Propeller for the counter-clockwise rotors of a 160 g quadcopter, 120,000 a year plus spares. Heights count from the foot of the drive square.
- Thrust: 0.40 N in hover on no more than 5 mN·m, near 5,300 rpm; 0.58 N at full throttle, near 6,450 rpm, on 7 mN·m.
- Drive: a square 3.8 mm across with 0.7 mm corner radii, 11.6 mm high, narrowing by 0.6° a side.
- Fixing: one 1.7 × 6 mm screw with a 3.2 mm head goes into the square's top. Customers change propellers themselves. The clockwise rotors have the same square and screw, but take a mirrored propeller.
- Next rotor axis: 145 mm away, turning at the same height; tips must not touch.
- Below: a motor cage reaches 1.8 mm high, out to 19 mm from the axis.
- Total height: 17 mm at most, as the craft is 55 mm high and the square's foot lies at 38 mm.
- Beginners will hit walls, furniture and fingers with it.

Hover power sets the diameter: the larger the disc, the less power a given thrust takes. Axes 145 mm apart allow 135 mm with 10 mm between the tips. Two blades suffice.

The chord is widest at 19 mm from the axis, about 25 mm, and the blade's angle falls from 25° there to 8° near the tip, because the outer blade moves faster. The leading edge is the higher one for counter-clockwise rotation.

Polypropylene bends in a strike where a stiffer plastic would snap, and it is kinder to fingers. The blades are 0.9 to 1.3 mm thick with 0.7 mm edges, which fill when moulded and are not sharp.

The hub's tapered socket has 0.03 mm of play a side and takes all the torque, so the screw only holds the propeller down. Its head sits in a 5.2 mm recess on a 1.4 mm floor. Even the blades' lowest edge stays about 3 mm above the motor cage.

Without a mark, nothing would tell this propeller from its mirrored twin, which fits the same square. On the wrong rotor it pushes its corner down, and the craft flips at take-off. So both blades carry a letter B on top, 4 mm high and raised 0.2 mm, 30 mm from the axis; being alike, the two letters keep the balance. They show a swap but can't prevent it.

The twin's designer is asked for an A in the same place, not a mirrored B. The arms' designer is asked for the letter of each arm's propeller, 4 mm high and sunk 0.2 mm into the top of the arm's beam: the folding arm has 0.25 mm of room under the body's shell, and a raised letter would leave 0.05 mm.

The part in build123d (millimetres):

```python
"""Propeller B. Turns counter-clockwise: front left and rear right, as seen when facing the craft's nose.
The foot of the drive square, from which the brief counts heights, lies at z = 38."""

from math import atan2, cos, hypot, radians, tan
from build123d import *

HEIGHT = 55
DRAFT = 1.0
CLEAR = 1.9
DRIVER_STEP = 38
DRIVER_TOP = 49.6
SQUARE, SQUARE_R, SQUARE_PLAY = 3.8, 0.7, 0.03
PROP_BOTTOM, PROP_POST_D, PROP_CAP_D, PROP_CAP_H, PROP_BORE, PROP_SEAT = 38.6, 6.4, 10, 2.4, 5.2, 51
BLADE = [(3.2, 3.0, 53.9, -3.0, 53.0, 1.2), (7, 5.6, 54.1, -6.6, 50.2, 1.3), (13, 7.6, 54.1, -11, 46.6, 1.3), (19, 8.6, 54, -13.9, 43.6, 1.3),
         (25, 8.7, 53.9, -13.7, 44, 1.2), (33, 7.9, 53.6, -12.2, 46, 1.2), (43, 6.9, 53.4, -10.3, 48.2, 1.1), (53, 5.9, 53.1, -8.6, 50, 1.0),
         (61, 5.1, 52.9, -7.2, 51.2, 1.0), (65.5, 4.0, 52.7, -5.8, 51.7, 0.9), (67.5, 1.6, 52.5, -2.8, 52, 0.9)]
BLADE_EDGE, CAMBER = 0.7, 0.04
LETTER_AT, LETTER_SIZE, LETTER_STROKE, LETTER_RISE = (28.6, -4.3), (2.8, 4), 0.7, 0.2  # its lower left corner, width and height, seen from above


def lean(height, draft=DRAFT):
    return abs(height) * tan(radians(draft))


def oblong(x0, x1, y0, y1, r=0):
    return [(x0, y0, r), (x1, y0, r), (x1, y1, r), (x0, y1, r)]


def outline(corners, z, inset=0, tilt=(0, 0)):
    """The wire through counter-clockwise corners (x, y, radius), set in by inset, at height z, tilted about x and y."""
    ends, edges = [], []
    for k, (x, y, r) in enumerate(corners):
        here = Vector(x, y)
        a, b = (here - Vector(*corners[k - 1][:2])).normalized(), (Vector(*corners[(k + 1) % len(corners)][:2]) - here).normalized()
        turn, inward = atan2(a.cross(b).Z, a.dot(b)), Vector(-a.Y - b.Y, a.X + b.X).normalized()
        here, side = here + inward * (inset / cos(turn / 2)), 1 if turn > 0 else -1
        r = max(r - side * inset, 0.2) if r else 0
        run = r * tan(abs(turn) / 2)
        ends.append((here - a * run, here + inward * (side * r * (1 / cos(turn / 2) - 1)), here + b * run, r))
    for k, (start, middle, end, r) in enumerate(ends):
        edges.append(Edge.make_line(ends[k - 1][2], start))
        if r:
            edges.append(Edge.make_three_point_arc(start, middle, end))
    return Wire(edges).moved(Location((0, 0, z), (*tilt, 0)))


def stack(corners, *levels):
    """A solid through one outline at several levels (z, inset[, tilt]): drafted walls and their chamfers."""
    return Solid.make_loft([outline(corners, *level) for level in levels], ruled=True)


def turned(profile, at=(0, 0)):
    """A solid of revolution about z from (radius, z) points."""
    face = Face(Wire.make_polygon([(r, 0, z) for r, z in profile]))
    return Solid.revolve(face, 360, Axis.Z).moved(Location((*at, 0)))


def peg(d, z0, z1, at=(0, 0), draft=DRAFT):
    """A boss or a core pin, d across at z0, that narrows toward z1."""
    return turned([(0, z0), (d / 2, z0), (d / 2 - lean(z1 - z0, draft), z1), (0, z1)], at)


def driver_square(z, inset=0):
    """One level of the tapered square that turns the propeller; its screw only holds it down."""
    return z, inset + (z - DRIVER_STEP) * tan(radians(0.6))


DRIVER = oblong(-SQUARE / 2, SQUARE / 2, -SQUARE / 2, SQUARE / 2, SQUARE_R)


def blade_line(row, rise=0):
    """Leading edge, crest and trailing edge of a blade's mean line, raised by rise (at the edges, at the crest)."""
    r, y0, z0, y1, z1, _ = row
    edge, crest = rise or (0, 0)
    return [Vector(r, y0, z0 + edge), Vector(r, (y0 + y1) / 2, (z0 + z1) / 2 + CAMBER * (y0 - y1) * min(r / 20, 1) + crest), Vector(r, y1, z1 + edge)]


def blade():
    sections = []
    for row in BLADE:
        upright = hypot(1, (row[2] - row[4]) / (row[1] - row[3])) / 2
        top, under = (blade_line(row, (way * BLADE_EDGE * upright, way * row[5] * upright)) for way in (1, -1))
        sections.append(Wire([Edge.make_spline(top, parameters=[0, 1, 2]), Edge.make_line(top[2], under[2]), Edge.make_spline(under[::-1], parameters=[0, 1, 2]), Edge.make_line(under[0], top[0])]))
    return Solid.make_loft(sections)


def letter():
    """The raised B on a blade, which tells this propeller from its mirrored twin: its top follows the blade's."""
    (x, y), (w, h), t = LETTER_AT, LETTER_SIZE, LETTER_STROKE
    waist = y + h / 2
    corners = [(x, y, 0), (x + w, y, 0.9), (x + w, waist - 0.3, 0), (x + w - 0.4, waist, 0), (x + w, waist + 0.3, 0), (x + w, y + h, 0.9), (x, y + h, 0)]
    eyes = [oblong(x + t, x + w - t, y0, y1, 0.3) for y0, y1 in ((y + t, waist - t / 2), (waist + t / 2, y + h - t))]
    through = (PROP_BOTTOM, 0), (HEIGHT, 0)
    raised = stack(corners, *through) & blade().moved(Location((0, 0, LETTER_RISE)))
    return (raised - [stack(eye, *through) for eye in eyes]).solid()


cap = HEIGHT - PROP_CAP_H
hub = [(0, PROP_BOTTOM), (PROP_POST_D / 2, PROP_BOTTOM), (PROP_POST_D / 2 + 0.5, cap - 1.5), (PROP_CAP_D / 2, cap), (PROP_CAP_D / 2 - 0.1, HEIGHT - 0.5), (PROP_CAP_D / 2 - 0.7, HEIGHT), (0, HEIGHT)]
with BuildPart() as prop:  # blades 0.7 thick at their edges
    add([turned(hub), blade(), blade().rotate(Axis.Z, 180)])
    add([letter(), letter().rotate(Axis.Z, 180)])
    add(stack(DRIVER, driver_square(PROP_BOTTOM, -SQUARE_PLAY - 0.3), driver_square(PROP_BOTTOM + 0.3, -SQUARE_PLAY), driver_square(DRIVER_TOP, -SQUARE_PLAY)), mode=Mode.SUBTRACT)
    add([peg(PROP_BORE, HEIGHT, PROP_SEAT), peg(CLEAR, PROP_SEAT + 1, DRIVER_TOP - 1, draft=0)], mode=Mode.SUBTRACT)

result = prop.part
```
